- Job: seal the ring-shaped gap between the housing and the floating piston of an air spring, while the piston moves 4 up and 4 down.
- Datum: the housing's flat top and the common axis. Pressure acts from below.
- Housing: mouth of radius 100, eight M6 threads on radius 115. A clamp ring leaves 1.6 of height between radius 101 and 125.
- Piston: radius 81, level with the housing's top, with a groove 2.5 deep from radius 62 to 67.2. A disc of radius 81 leaves 1.6 above it. The piston's screws lie on radius 52.
- Each spring carries 7,350 N at about 2.8 bar; a relief valve opens at 6 bar.
- A polyester cloth ply, 0.5 thick, is moulded in to take the pull.
- Dry air, 20 ±2 °C.
- 48 a year, which must not need costly tooling.

To carry 7,350 N at 2.8 bar the spring needs about 26,000 mm², a circle of radius 91. The rubber therefore rises in a half-round fold centred on that radius. The fold keeps 1 mm from the disc inside it and from the clamp ring outside, and rolls as the piston moves.

With a mean fold radius of 8 mm, 6 bar pulls with 0.6 x 8 = 4.8 N/mm. The cloth takes that, and 0.75 mm of NBR on each side of it seals.

The sheet is 2 mm thick. Clamped to 1.6 it is squeezed by 20%, enough to seal without extra rings. Outside, the clamp ring's screws pass through it. Inside there are no screws to hold it, so a bead 4 mm wide and 2.5 high hooks into the piston's groove, which is wider and leaves the squeezed rubber somewhere to go.

The shape has no undercut, so a simple two-part press mould makes it.

CAD program (CadQuery, mm):

```python
"""Diaphragm."""

import math

import cadquery as cq

CLEAR = {2: 2.4, 3: 3.4, 4: 4.5, 5: 5.5, 6: 6.6, 8: 9, 10: 11, 12: 13.5}
POT_MOUTH_R = 100
DIAPHRAGM_R = 124
DIAPHRAGM_T = 2
PISTON_R = 81
PISTON_LAND_R = 62
PLY_T, PLY_MARGIN, BEAD_W, BEAD_H = 0.5, 1, 4, 2.5  # the diaphragm's fabric, and the bead that holds its inner edge
RING_SCREW_R = 115
RING_SCREWS = 8


def turned(profile):
    """A profile of (radius, z), revolved about z."""
    return cq.Workplane("XZ").polyline(profile).close().revolve(360, (0, 0), (0, 1))


def ring_screws(z):
    return cq.Workplane("XY", origin=(0, 0, z)).polarArray(RING_SCREW_R, 180 / RING_SCREWS, 360, RING_SCREWS)


def folded_ring(t, margin=0):
    """A layer of this thickness in the middle of the diaphragm, so much short of its edges."""
    fold, r = (POT_MOUTH_R + PISTON_R + 1) / 2, (POT_MOUTH_R - PISTON_R - 1 - DIAPHRAGM_T) / 2
    inner, outer, under = PISTON_LAND_R + 1 + margin, DIAPHRAGM_R - margin, (DIAPHRAGM_T - t) / 2
    over = under + t
    # half the fold's width where it meets the flat's underside and its top
    half_under = math.sqrt((r - t / 2) ** 2 - under**2)
    half_over = math.sqrt((r + t / 2) ** 2 - over**2)
    return (
        cq.Workplane("XZ")
        .moveTo(inner, under)
        .lineTo(fold - half_under, under)
        .threePointArc((fold, r - t / 2), (fold + half_under, under))
        .lineTo(outer, under)
        .lineTo(outer, over)
        .lineTo(fold + half_over, over)
        .threePointArc((fold, r + t / 2), (fold - half_over, over))
        .lineTo(inner, over)
        .close()
        .revolve(360, (0, 0), (0, 1))
    )


hole = PISTON_LAND_R + 1
diaphragm = (
    folded_ring(DIAPHRAGM_T)
    .union(turned([(hole, 0), (hole, -BEAD_H), (hole + BEAD_W, -BEAD_H), (hole + BEAD_W, 0)]))
    .cut(folded_ring(PLY_T, PLY_MARGIN))
    .cut(ring_screws(0).circle(CLEAR[6] / 2).extrude(DIAPHRAGM_T))
)

result = diaphragm
```
